When a server slide reaches its open end, two pins on the fixed member must squeeze a soft buffer carried by the moving one. This part passes the blow from the pins to the buffer.

- Datum: the tip of a lance on the moving member's web, against which the buffer's rear end rests; x forward.
- The lance is 15 mm wide, runs back to x = −5 and rises 1.25 mm.
- The buffer lies from x = 0 to 28, is 19.6 mm wide at its ends and needs 20 mm to bulge.
- The pins are 4 mm in diameter, at y = ±12.6. Their rear faces arrive at x = 34.
- Midway between the pins, a tab 5 mm wide slopes down 1.25 mm from the fixed member's web. Its root arrives at x = 34 too, and its tip lies 3.5 mm further forward.
- The gap between the two members' webs is 1.4 mm, and 31.5 mm wide.
- Peak blow about 300 N, shared by the pins; squeeze up to 8 mm.
- Needed: 120,000 a year.

The pins stand outside the buffer, so a bar must bridge from one to the other across its front. I make the part a flat frame round buffer and lance, stamped from 1.21 mm S355 and zinc plated. That leaves 0.19 mm free in the 1.4 mm gap.

The front bar is 6 mm deep, narrowing to 4.8 mm at a shallow recess in the middle, which clears the root of the tab. With 150 N on each pin and the buffer's push spread over 19.6 mm, the middle sees 150 × (12.6 − 4.9) = 1,155 N mm. Over 1.21 × 4.8² / 6 = 4.65 mm³ that is 248 MPa, which calls for S355 rather than soft sheet.

The frame is 31 mm wide, with side legs of 5.5 mm. Its window is 20 mm wide round the buffer and narrows to 15.3 mm at the 15 mm lance, which keeps the plate in line at rest.

CAD program (CadQuery, mm):

```python
"""Stop plate."""

import cadquery as cq

LINK_T = 1.21  # 18 gauge
LANCE_L = 5
TAB_W = 5
STOP_W = 31
STOP_BAR = 6
BUFFER_L = 28
BUFFER_W = 15
BUFFER_ROOM = 20


def both_sides(corners):
    """The whole outline from its +y half."""
    return corners + [(x, -y) for x, y in reversed(corners)]


front = BUFFER_L + STOP_BAR

plate = (
    cq.Workplane("XY")
    .polyline(both_sides([(-LANCE_L - 4, STOP_W / 2), (front, STOP_W / 2), (front, TAB_W), (front - 1.2, TAB_W - 1.2)]))
    .close()
    .extrude(LINK_T)
)
plate = plate.edges("|Z").edges("not <X").fillet(0.6)
plate = plate.edges("|Z").edges("<X").fillet(1.5)

opening = (
    cq.Workplane("XY")
    .polyline(both_sides([(-LANCE_L, BUFFER_W / 2 + 0.15), (-1, BUFFER_W / 2 + 0.15), (0, BUFFER_ROOM / 2), (BUFFER_L, BUFFER_ROOM / 2)]))
    .close()
    .extrude(LINK_T)
)
opening = opening.edges("|Z").filter(lambda e: e.Center().x < -0.5).fillet(0.4)
opening = opening.edges("|Z").filter(lambda e: e.Center().x > -0.5).fillet(0.6)

result = plate.cut(opening)
```
